Two of these join a dustpan's handle tube to its pan, one per side, so 40,000 a year; one shape should serve both. Datum: the middle of the pivot axis, x along the axis, z up the handle.

The tube's foot sits at z = 67.5 mm. Its 14.2 mm bore takes both parts side by side, and it is then squeezed so that their centres lie at x = ±4.8 mm, and TIG welded to both at its foot. The pan's side has its inner face at x = 147.5 mm and a 7.5 mm hole on the axis, its sheet centred at x = 149 mm. You turn in that hole, and a washer grips you at x = 150 to 152 mm. The joined pair goes in from inside the pan, one end first.

A pull puts 50 N on each along z. A leaning hand puts 50 N plus 4.6 Nm about x; the pan's hood stops you at z = 48.6 mm. Damp, visible.

Half the 14.2 mm bore allows 7 mm wire, which also suits the hole. I take cold-drawn S355, bent on a wire former and chromed with the tube. The shape has no hand: turned half round, it serves the other side.

The stem runs 22 mm into the tube. Below it, a crossbar at z = 57 mm leads out to a leg, which splays 9° down to the pivot. Bends have a 7 mm inside radius, one diameter, and the upper one ends where the tube begins.

The pull gives 50 N × 144 mm = 7.2 Nm at the stem, or 214 MPa. With the lean's 4.6 Nm the total is 8.5 Nm and about 255 MPa. The inside of the bend sees more, an estimated 350 MPa against a yield of 355, so this is the limit.

The pivot end reaches x = 158 mm. The leg stays far enough inside the pan for the joined pair to slide 11 mm sideways, which frees the other end for fitting. Both ends have a 0.3 mm chamfer.

The model, in OpenSCAD:

```openscad
// Yoke wire.

$fn = 96;

WIRE_D = 7;  // cold-drawn wire
WIRE_R = 10.5;
WIRE_CHAMFER = 0.3;
YOKE_H = 57;
YOKE_X = 121;
SPLAY = 9;
TIP_X = 158;  // with one end pushed deep into its hole, the other passes inside its side
CRIMP_L = 22;
STEM_X = 4.8;
FOOT = YOKE_H + WIRE_R;  // from the pivot to the tube's foot
LEG_X = YOKE_X + YOKE_H * tan(SPLAY);

BEND = 90 - SPLAY;  // turn at each end of the splayed leg
SETBACK = WIRE_R * tan(BEND / 2);  // from a leg corner to the start of its bend
LEG_DIR = [sin(SPLAY), -cos(SPLAY)];
eps = 0.05;  // degrees by which a bend runs into its neighbours

// straight wire between two points, chamfered at its far end
module rod(from, to, chamfer = 0) {
    v = to - from;
    translate([from[0], from[1], 0])
        rotate([0, 0, atan2(v[1], v[0])])
            rotate([0, 90, 0])
                hull() {
                    cylinder(d = WIRE_D, h = norm(v) - chamfer);
                    cylinder(d = WIRE_D - 2 * chamfer, h = norm(v));
                }
}

// bent wire about a centre, counterclockwise from the start angle
module bend(centre, start, angle) {
    translate([centre[0], centre[1], 0])
        rotate([0, 0, start - eps])
            rotate_extrude(angle = angle + 2 * eps)
                translate([WIRE_R, 0])
                    circle(d = WIRE_D);
}

module wire() {
    // drawn flat, then stood up in the XZ plane
    rotate([90, 0, 0]) {
        // stem
        rod([STEM_X, FOOT], [STEM_X, FOOT + CRIMP_L], WIRE_CHAMFER);
        bend([STEM_X + WIRE_R, FOOT], 180, 90);

        // top run
        rod([STEM_X + WIRE_R, YOKE_H], [YOKE_X - SETBACK, YOKE_H]);
        bend([YOKE_X - SETBACK, YOKE_H - WIRE_R], SPLAY, BEND);

        // splayed leg
        rod([YOKE_X, YOKE_H] + SETBACK * LEG_DIR, [LEG_X, 0] - SETBACK * LEG_DIR);
        bend([LEG_X + SETBACK, WIRE_R], 180 + SPLAY, BEND);

        // tip
        rod([LEG_X + SETBACK, 0], [TIP_X, 0], WIRE_CHAMFER);
    }
}

wire();
```
